One motor drives both sides of a 9 m wide gantry bridge, and this part takes its torque to the farther side. Measured from its motor end, a clamping coupling with a 60 mm bore grips the first 64 mm. Pillow blocks with 60 mm bores and grub screws stand at 602 and 3,902 mm. At 4,405 mm it meets the shoulder of a journal, whose 50 mm spigot is 80 mm long and is welded in. The torque reaches 270 N m in both directions, at up to 300 rpm. Twist should stay under 1.5°, because it sets the bridge askew. Twelve are made a year.

Stiffness governs, and a tube gives it for the least weight. I saw cold-drawn seamless S355 tube, 60.3 × 5 mm, to 4,405 mm. Its 50.3 mm bore takes the spigot. I order it at 60.2 to 60.7 mm outside and 50.05 to 50.55 mm inside, because hot-finished tube may measure only 59.7 mm outside, too little to grind to size.

With the journal welded in, the shaft is straightened and ground all along to 59.97 mm. The coupling and both bearing rings then fit, and the rings can slide along to their places.

The twist is 270,000 × 4,405 / (81,000 × 641,000) = 0.023 rad, or 1.3°. Shear stress is only 13 MPa. Between the pillow blocks the tube spans 3,300 mm and would start to whirl at about 880 rpm, nearly three times its top speed.

A solid 60 mm bar would weigh 98 kg instead of 29 kg and whirl sooner, at about 670 rpm. No keyway is needed at the coupling, so the shaft can be turned in it to square the bridge.

The model, in build123d:

```python
"""Long cross shaft."""

from build123d import *

ON_BASE = (Align.CENTER, Align.CENTER, Align.MIN)
SEAT_STOCK = 0.5  # ground off the strip between the runway's wall and its rack
SPAN = 9000
RUNWAY = (300, 400, 10)
RUNWAY_WALL_X = (SPAN - RUNWAY[0]) / 2  # the inner wall, which carries the rack
X_RACK = (4, 589, 39, 25, 10)
X_PINION = (4, 38, 24, 70)
STRIP = (32, 15 - SEAT_STOCK)
X_DRIVE_X = 500
PILLOW_BORE = 60
PILLOW_H = 69.8
SHAFT_TUBE = (60.3, 5)  # with its journal welded in, it is straightened and ground all along to JOURNAL_D
JOURNAL_L, JOURNAL_D = 170, PILLOW_BORE - 0.03
X_PINION_OUT = RUNWAY_WALL_X - STRIP[1] - (X_RACK[2] - X_PINION[1]) / 2
JOURNAL_SHOULDER = X_PINION_OUT - X_PINION[1] - X_PINION[2]
COUPLING = (120, 160)
COUPLING_HUB = 65
HUB_GAP = 2
X_GEARBOX = (200, 2 * PILLOW_H)
HUB_FROM_DRIVE = X_GEARBOX[0] / 2 + HUB_GAP
SHAFT_START = HUB_FROM_DRIVE + COUPLING[1] - COUPLING_HUB + 1
SHAFT_LENGTHS = {s: JOURNAL_SHOULDER - JOURNAL_L - s * X_DRIVE_X - SHAFT_START for s in (-1, 1)}


def disc(d, z0, z1, mode=Mode.ADD, on=Location()):
    with Locations(on * Pos(0, 0, z0)):
        Cylinder(d / 2, z1 - z0, align=ON_BASE, mode=mode)


length = SHAFT_LENGTHS[-1]

with BuildPart() as part:
    disc(JOURNAL_D, 0, length)
    disc(SHAFT_TUBE[0] - 2 * SHAFT_TUBE[1], 0, length, Mode.SUBTRACT)

result = part.part
```
